- Keeps the bearings of an idle chain sprocket from wandering along their standing shaft.
- Shaft: 19.98 mm across. It is clamped end to end between two plates by a bolt, and that clamping must stay on the shaft alone.
- The part fills the space between the last bearing's inner ring and the plate, 17 mm.
- Bearing: 6804, 20 × 32 × 7 mm. The inner ring's face ends at 23.8 mm diameter; everything outside that turns.
- Load: a light push along the shaft. Damp, outdoors.
- 40 a year.

What matters here is what the part must not do. If it were as long as the gap, it would take part of the bolt's clamping force and pass it into the bearings. So it is 16.8 mm long in a 17 mm space. The bolt then squeezes only the shaft, and the bearings can move 0.2 mm at most.

The outside is 23.5 mm, which bears on nearly all of the inner ring's face and stays clear of the parts that turn. The bore is 20.1 mm, so it slips over the shaft by hand. That leaves a 1.7 mm wall, plenty for a light axial push.

It is turned off a tube of 6061-T6, with 0.3 mm chamfers on the outer edges.

CAD program (CadQuery, mm):

```python
"""Idler sleeve."""

import cadquery as cq

TRACK_GAP = 50
IDLER_BEARING = (20, 32, 7)
IDLER_RIB = 2
IDLER_COLLAR_D = 23.5

IDLER_W = 2 * IDLER_BEARING[2] + IDLER_RIB
IDLER_COLLAR_H = (TRACK_GAP - IDLER_W) / 2
IDLER_SLEEVE_H = IDLER_COLLAR_H - 0.2

result = (
    cq.Workplane("XY")
    .circle(IDLER_COLLAR_D / 2)
    .extrude(IDLER_SLEEVE_H)
    .edges("%CIRCLE")
    .chamfer(0.3)
    .faces(">Z")
    .workplane()
    .hole(IDLER_BEARING[0] + 0.1)
)
```
